Rain and hose splashes must not get past the edge of a screwed-on plate into the live space behind it. Please design the seal under that plate. Three go into each board, so we need 60,000 a year.

All sizes are from the middle of the recess that takes the plate. The recess is 109.4 x 96.4 with corners of 9.2 radius. Its floor is cut open over 84 x 76 in the middle, and has four round cups of 7.6 diameter at (±44, ±32) for the plate's screws. The plate is 108 x 95 with corners of 8.5 radius, and comes to rest 1.4 mm above the floor on its own bosses. The four small screws go into plastic, so the seal should ask for less than 50 N in all.

The gap is fixed at 1.4 mm, so a 2 mm closed-cell EPDM sponge is squeezed by 30%. Die-cutting it from sheet gives a frame without a joint.

Its outside is 109 x 96, which drops into the recess with 0.2 to spare and locates itself. The band is 5 wide. Its inner edge, at 49.5 from the middle, passes 1.7 outside the screw cups, so the cups lie on the dry side and the screws need no seals of their own.

Foam of this softness needs about 17 kPa at that squeeze. The plate's edge lies 0.5 inside the band's outer edge, so it squeezes 4.5 of the 5. Over a band some 380 long the force is 380 x 4.5 x 0.017 = 29 N, or about 7 N a screw.

CAD program (OpenSCAD, mm):

```openscad
// Plate gasket.

$fn = 96;

FOAM = 2;
PLATE_W = 108;
PLATE_H = 95;
PLATE_R = 8.5;

w = PLATE_W + 1;
h = PLATE_H + 1;
r = PLATE_R + 0.5;
wide = 5;

module rounded_rectangle(w, h, r) {
    offset(r = r)
        square([w - 2 * r, h - 2 * r], center = true);
}

linear_extrude(height = FOAM)
    difference() {
        rounded_rectangle(w, h, r);
        rounded_rectangle(w - 2 * wide, h - 2 * wide, r - wide);
    }
```
